A satellite receiver with a compass has to stand above a drone's rear arm. This piece carries it. Heights are from the seat in the foot on which the piece stands.

- Foot: bore 8.1 mm, 12 mm deep, with a 2 mm cross pin at height 6.
- Receiver: 68 mm across, 42 g, with a socket 8.1 mm wide and 10 mm deep. Its 2 mm cross pin lies 6 mm below the socket's floor.
- Both pins must be parallel, since they set the compass's heading.
- Propeller blades turn at height 20 to 30, and their tips come within 28 mm of the axis.
- Motor leads run 22 mm below the seat; the compass must be at least 120 mm above them.
- The receiver's lead is wound round the outside.
- Outdoors, in spray mist. 120 a year.

The receiver's 34 mm radius reaches over the blade tips, so it has to stand well above them. At 112 mm long, the mast puts the compass about 134 mm above the motor leads and leaves some 80 mm over the blades for flexing.

Both sockets fix the outside at 8 mm. Drawn 6061-T6 tube with a 1 mm wall is enough: even at three times its weight the receiver bends it with only 1.2 N x 0.11 m, about 4 MPa. Aluminium is also not magnetic, which matters this close to a compass.

The tube is sawn to length and anodised. The two 2 mm holes, 6 mm from each end, are drilled in one jig, so they come out parallel and the compass needs no aligning at assembly.

The model, in FreeCAD:

```python
"""Mast."""

import FreeCAD as App
import Part
from FreeCAD import Vector

MAST_D = 8
MAST_WALL = 1
MAST_L = 112
MAST_PIN_D = 2
MAST_PIN_IN = 6


def rod(d, start, end):
    """A round rod between two points."""
    way = end - start
    return Part.makeCylinder(d / 2, way.Length, start, way)


def tube(d, wall, length):
    outer = Part.makeCylinder(d / 2, length)
    inner = Part.makeCylinder(d / 2 - wall, length)
    return outer.cut(inner)


MAST_PIN_ZS = (MAST_PIN_IN, MAST_L - MAST_PIN_IN)

part = tube(MAST_D, MAST_WALL, MAST_L)
for z in MAST_PIN_ZS:
    part = part.cut(rod(MAST_PIN_D, Vector(-MAST_D, 0, z), Vector(MAST_D, 0, z)))

result = part
Part.show(result)
```
